One small pad is to do two jobs in a toy quadcopter. First, it covers a pressure sensor: it sticks onto a spacer frame 5.2 mm square with a 3.4 mm hole, must let air through, and must keep out light and the propellers' wash. Second, it sticks to the back of an 8 x 8 mm camera of 0.6 g and presses it onto its seat, in a channel 5.6 mm wide that leaves 1.0 mm of depth. Both uses together need 200,000 a year.

The sensor asks for a breathable material and the camera for a soft spring. Open-cell foam is both. It must be black, since pale foam this thin would let light through to the sensor. So a single die-cut piece with porous adhesive on one face serves twice, and there is only one size to stock.

It is 5.2 mm square. That covers the spacer frame edge to edge, and in the camera's channel it leaves 0.2 mm on each side, so the pad's edges don't rub as the parts slide together.

The thickness is 1.5 mm. Behind the camera it is squeezed to 1.0 mm, a third less, which keeps some pressure on the camera even if the mouldings vary by a tenth or two. Over the sensor it lies unsqueezed, with its pores open. There is no hole and no marked direction; only the adhesive side matters.

The model, in CadQuery:

```python
"""Barometer foam."""

import cadquery as cq

FOAM_W = 5.2
FOAM_T = 1.5

foam = cq.Workplane("XY").rect(FOAM_W, FOAM_W).extrude(FOAM_T)

result = foam
```
